- Turns the pull of a servo's pushrod into rotation of a drone's aileron.
- All sizes from the hinge axis, in the aileron's own frame.
- Aileron: its flat underside lies 8.6 mm below the axis at the hinge and 1.1 mm below it at 55 mm aft. A 5 mm hole goes through it, top to bottom, 17 mm aft.
- Pushrod: its 2 mm clevis pin sits 1.7 mm aft and 23.9 mm below the axis. The clevis has a slot 3.2 mm wide.
- Load: 83 N in steady use, 188 N when the servo stalls, fore and aft.
- The aileron is wood, and takes glue well but not small screws.
- Outdoors, -30 to +40 °C. 80 a year; one piece serves both wings.

Wood that dislikes small screws calls for glue, with a peg to take the shear. A foot 28 mm long, 14 mm wide and 1.9 mm thick lies on the sloping underside. From it a 4.8 mm peg passes up through the aileron and ends 0.3 mm below the top face.

The arm is a web 2.8 mm thick, which leaves 0.2 mm on each side in the clevis. It is 25 mm long at the foot and tapers to an eye of 7 mm. At stall, 188 N about 17 mm from the foot gives 3.2 N m on 292 mm³, or 11 MPa. The hardest-worked spot is the eye: 188 / (2 × 2.8) = 34 MPa under the pin, below PA12's yield of about 45, and only at stall.

Peg, foot and arm stand at odd angles to each other, so the horn is powder-printed in one piece and painted. Being symmetric about its web, it fits either side.

The part in CadQuery (millimetres):

```python
"""Aileron horn. It hangs under its surface, along -z."""

import math
import cadquery as cq

BOND = 0.1  # glue line
SEAM = 0.5  # gap round lids and panels
CAMBER = 0.022
ROOT_Y = 310
JOINT_Y = 1150
TIP_Y = 2240
WING = [(ROOT_Y, 772, 1240), (TIP_Y, 815, 1048)]  # y, leading edge, trailing edge
SURFACE = ((JOINT_Y + SEAM, TIP_Y), 1560, 8.6)  # span, servo's y, radius at the hinge
HINGE_AHEAD = 55
ARM = 24
HORN_PEG = (5, 17)
CLEVIS_PIN = 2


def camber_z(y):
    """Height of the wing's camber line over its chord plane, at the hinge."""
    (y0, nose0, tail0), (y1, nose1, tail1) = WING
    share = (y - y0) / (y1 - y0)
    chord = (tail0 - nose0) * (1 - share) + (tail1 - nose1) * share
    f = 1 - HINGE_AHEAD / chord
    return chord * CAMBER * 4 * f * (1 - f)


def hinge_z(y):
    """Height of the hinge, which runs straight between the surface's ends."""
    y0, y1 = SURFACE[0]
    z0, z1 = camber_z(y0), camber_z(y1)
    return z0 + (z1 - z0) * (y - y0) / (y1 - y0)


def face(x, off):
    """A point that lies off under the surface's lower face."""
    return (x, -(r - (r - 1.1) * x / HINGE_AHEAD + off))


r, droop = SURFACE[2], math.atan(hinge_z(SURFACE[1]) / HINGE_AHEAD)
eye = (ARM * math.sin(droop), -ARM * math.cos(droop))

foot = (
    cq.Workplane("XZ")
    .polyline([face(5, BOND), face(5, 2), face(33, 2), face(33, BOND)])
    .close()
    .extrude(7, both=True)
)

arm = (
    cq.Workplane("XZ")
    .polyline([face(6, 1), (eye[0] - 3.2, eye[1] + 1.4), (eye[0] + 2, eye[1] - 2.8), face(31, 1)])
    .close()
    .extrude(1.4, both=True)
    .union(cq.Workplane("XZ").center(*eye).circle(7 / 2).extrude(1.4, both=True))
    .cut(cq.Workplane("XZ").center(*eye).circle((CLEVIS_PIN + 0.2) / 2).extrude(3, both=True))
)

peg_from, peg_to = face(HORN_PEG[1], 1)[1], -face(HORN_PEG[1], -0.3)[1]
peg = (
    cq.Workplane("XY", origin=(HORN_PEG[1], 0, peg_from))
    .circle((HORN_PEG[0] - 2 * BOND) / 2)
    .extrude(peg_to - peg_from)
)

result = foot.union(arm).union(peg)
```
